The power connector of a motor is wider than the bracket it belongs to, so a small box has to carry it. Heights are from the bracket's flat pad, lengths rearwards from the connector's vertical axis.

1. The pad is 59 mm wide and runs from -4 to 22 mm. It has four M3 threads, 52 mm apart across and 18 mm apart lengthwise, centred at 9 mm.
2. A gasket on the pad is 0.8 mm thick when squeezed.
3. Four leads, 1.9 mm thick, rise through an 18 x 12 mm slot, long side across, centred at 7.5 mm. A rubber bush with 1 mm walls lines the slot and goes on up through the box's floor.
4. In front of the pad the motor's top lies 4 mm lower.
5. The connector has a 35 mm square flange with four M3 screws on a 27 mm square. Its back is 25 mm across and reaches 9.5 mm below the flange.
6. The flange may sit up to 30 mm above the pad.
7. IP67, with coolant and dust outside. 10,000 a year.

The box bridges a 26 mm pad and a 35 mm flange. It is a 37 mm block on a 59 x 26 mm foot, and it overhangs the motor in front. A skirt drops 3.8 mm below the foot there and hides the gap, with 1 mm left above the motor.

Die casting in A380 suits the shape and volume. The foot and top are milled flat for their gaskets, and the screw holes in the top are tapped.

The top lies 20.3 mm above the foot's underside. A 31 mm round room goes down to a 2 mm floor, which leaves about 9 mm under the connector's back for the leads to bend. An opening in the floor matches the pad's slot and takes the bush, which keeps the leads off the casting's edge.

The four M3 threads in the top are 7.5 mm deep and blind, so water cannot follow the screws. Cores from below hollow the corners beneath them. The foot's screw seats are milled to 3.6 mm and open outwards, so a tool reaches them beside the block.

The part in FreeCAD (millimetres):

```python
"""Terminal box. z points up from the foot's underside, 0.8 mm above the pad; y points rearwards from the connector's axis."""

import math
import FreeCAD as App
import Part
from FreeCAD import Vector

PITCH = {2.5: 0.45, 3: 0.5, 4: 0.7, 5: 0.8}
CLEARANCE = {2.5: 2.7, 3: 3.4, 4: 4.5, 5: 5.5}
DRILL_POINT = 140
STOCK = 0.5  # on the machined faces of die castings
CORE_DRAFT = 2
BRACKET_AT = 76
HOUSING_AT = 102
CAST_R = 0.8
BRACKET = HOUSING_AT - BRACKET_AT
LEAD_SLOT = (18, 12)
LEAD_SLOT_AT = 87.5
BOX_AT = 80
BOX_W = 37
BOX_BULGE = 2.5
BOX_DRAFT = 1.2
BOX_TOP, BOX_SKIRT, BOX_BORE, BOX_FLOOR = 20.3, 3.8, 31, 2
FOOT_W, FOOT_H, FOOT_SEAT, FOOT_SCREWS = 59, 5.1, 3.6, (52, 18)
BOX_STEP_H, BOX_RIDGE = 9.1, (3, 6.6)
POWER_HOLES = 27


def square_of(width, length=None, centre=(0, 0)):
    """The corners of a hole pattern."""
    return [(centre[0] + i * width / 2, centre[1] + j * (length or width) / 2) for i, j in ((1, 1), (-1, 1), (-1, -1), (1, -1))]


def lean(depth, angle=CORE_DRAFT):
    return depth * math.tan(math.radians(angle))


def outline(arcs, z, inset=0):
    """A closed wire of arcs (centre, radius, start angle, end angle), with lines across the gaps."""
    curves = []
    for (x, y), radius, start, end in arcs:
        angles = [math.radians(a) for a in (start, (start + end) / 2, end)]
        curves.append([Vector(x + (radius - inset) * math.cos(a), y + (radius - inset) * math.sin(a), z) for a in angles])
    edges = []
    for points, following in zip(curves, curves[1:] + curves[:1]):
        edges.append(Part.Arc(*points).toShape())
        if points[2].distanceToPoint(following[0]) > 1e-6:
            edges.append(Part.makeLine(points[2], following[0]))
    return Part.Wire(edges)


def drafted(arcs, start, end, draft=CORE_DRAFT):
    """A solid from z = start to z = end that narrows on the way."""
    return Part.makeLoft([outline(arcs, start), outline(arcs, end, lean(abs(end - start), draft))], True, True)


def rounded(width, length, centre, radius=1.5):
    corners = square_of(width - 2 * radius, length - 2 * radius, centre)
    return [(corner, radius, 90 * i, 90 * i + 90) for i, corner in enumerate(corners)]


def tap_drill(size, depth):
    """Diameter and full depth of the hole under a thread."""
    return size - PITCH[size], depth + 1.6 * PITCH[size]


def tapped_hole(size, depth):
    """A blind tapped hole that runs from the origin along -z."""
    core, drilled = tap_drill(size, depth)
    points = [(0, 0), (size / 2, 0), (size / 2, -depth), (core / 2, -depth), (core / 2, -drilled),
              (0, -drilled - lean(core / 2, 90 - DRILL_POINT / 2)), (0, 0)]
    profile = Part.Face(Part.makePolygon([Vector(r, 0, z) for r, z in points]))
    return profile.revolve(Vector(0, 0, 0), Vector(0, 0, 1), 360)


def slot(start, end, width):
    """The plan of a slot along x."""
    return [(end, width / 2, -90, 90), (start, width / 2, 90, 270)]


def round_end(solid, z, radius):
    """Fillets the circular edge at height z."""
    return solid.makeFillet(radius, [e for e in solid.Edges if abs(e.CenterOfMass.z - z) < 1e-6])


def cored(centre, diameter, z, depth, draft=CORE_DRAFT):
    """What a core leaves out: a drafted pocket with a rounded floor."""
    core = Part.makeCone(diameter / 2, diameter / 2 - lean(depth, draft), depth, Vector(*centre, z))
    return round_end(core, z + depth, CAST_R - 0.2)


FOOT_Y = BRACKET_AT + BRACKET / 2 - BOX_AT
FOOT_HOLES = square_of(*FOOT_SCREWS, (0, FOOT_Y))
FOOT_SEAT_D, BOX_TAP, SKIRT_GAP = 8, 7.5, 0.5
SKIRT_BACK = BRACKET_AT - BOX_AT - SKIRT_GAP


def box_plan(back):
    """The box's plan, with its bowed front, up to y = back."""
    half, corner = BOX_W / 2, 1.5
    bow = (half ** 2 + BOX_BULGE ** 2) / (2 * BOX_BULGE)
    bow_y = bow - half - BOX_BULGE
    x = half - corner
    front = bow_y - math.sqrt((bow - corner) ** 2 - x ** 2)
    swing = math.degrees(math.asin(x / (bow - corner)))
    return [
        ((0, bow_y), bow, 270 - swing, 270 + swing),
        ((x, front), corner, swing - 90, 0),
        ((x, back - corner), corner, 0, 90),
        ((-x, back - corner), corner, 90, 180),
        ((-x, front), corner, 180, 270 - swing),
    ]


def cast_terminal_box():
    foot_end = FOOT_Y + BRACKET / 2
    casting = drafted(box_plan(BOX_W / 2), -STOCK, BOX_TOP, BOX_DRAFT)
    casting = casting.multiFuse([
        drafted(box_plan(SKIRT_BACK), -STOCK, -BOX_SKIRT, 3),
        drafted(rounded(FOOT_W, BRACKET, (0, FOOT_Y)), -STOCK, FOOT_H),
        drafted(rounded(BOX_W + 2 * BOX_RIDGE[0], BRACKET - 0.6, (0, FOOT_Y)), -STOCK, BOX_RIDGE[1]),
        drafted(rounded(BOX_W - 1, 8, (0, foot_end - 4.5)), -STOCK, BOX_STEP_H),
    ]).removeSplitter()
    # Room for the receptacle's back, and the leads' way out
    bore = Part.makeCone(BOX_BORE / 2 - 0.65, BOX_BORE / 2, BOX_TOP + 1 - BOX_FLOOR, Vector(0, 0, BOX_FLOOR))
    casting = casting.cut(round_end(bore, BOX_FLOOR, 0.6))
    reach = (LEAD_SLOT[0] - LEAD_SLOT[1]) / 2
    for point in square_of(POWER_HOLES + 1):
        casting = casting.cut(cored(point, 6.4, -BOX_SKIRT, BOX_SKIRT + 9.5))
    for point in FOOT_HOLES:
        radius = (CLEARANCE[3] + 0.4) / 2
        casting = casting.cut(Part.makeCone(radius - lean(FOOT_H + STOCK), radius, FOOT_H + STOCK, Vector(*point, -STOCK)))
    lead_slot = slot((-reach, LEAD_SLOT_AT - BOX_AT), (reach, LEAD_SLOT_AT - BOX_AT), LEAD_SLOT[1] + 0.3)
    return casting.cut(drafted(lead_slot, BOX_FLOOR, -STOCK, 3))


box = cast_terminal_box()
# the foot is faced for its gasket, up to the skirt
box = box.cut(Part.makeBox(2 * FOOT_W, FOOT_W, BOX_SKIRT, Vector(-FOOT_W, SKIRT_BACK, -BOX_SKIRT)))
for x, y in FOOT_HOLES:  # screw seats, open to the corners
    out_x, out_y = x + math.copysign(FOOT_SEAT_D, x), y + math.copysign(FOOT_SEAT_D, y - FOOT_Y)
    in_x, in_y = x - math.copysign(FOOT_SEAT_D / 2, x), y - math.copysign(FOOT_SEAT_D / 2, y - FOOT_Y)
    seat = Part.makeBox(abs(out_x - in_x), abs(out_y - in_y), 5, Vector(min(in_x, out_x), min(in_y, out_y), FOOT_SEAT))
    inner = [e for e in seat.Edges if math.hypot(e.CenterOfMass.x - in_x, e.CenterOfMass.y - in_y) < 1e-6]
    box = box.cut(seat.makeFillet(FOOT_SEAT_D / 2, inner))
for x, y in square_of(POWER_HOLES):
    box = box.cut(tapped_hole(3, BOX_TAP).translated(Vector(x, y, BOX_TOP)))

result = box.removeSplitter()
Part.show(result)
```
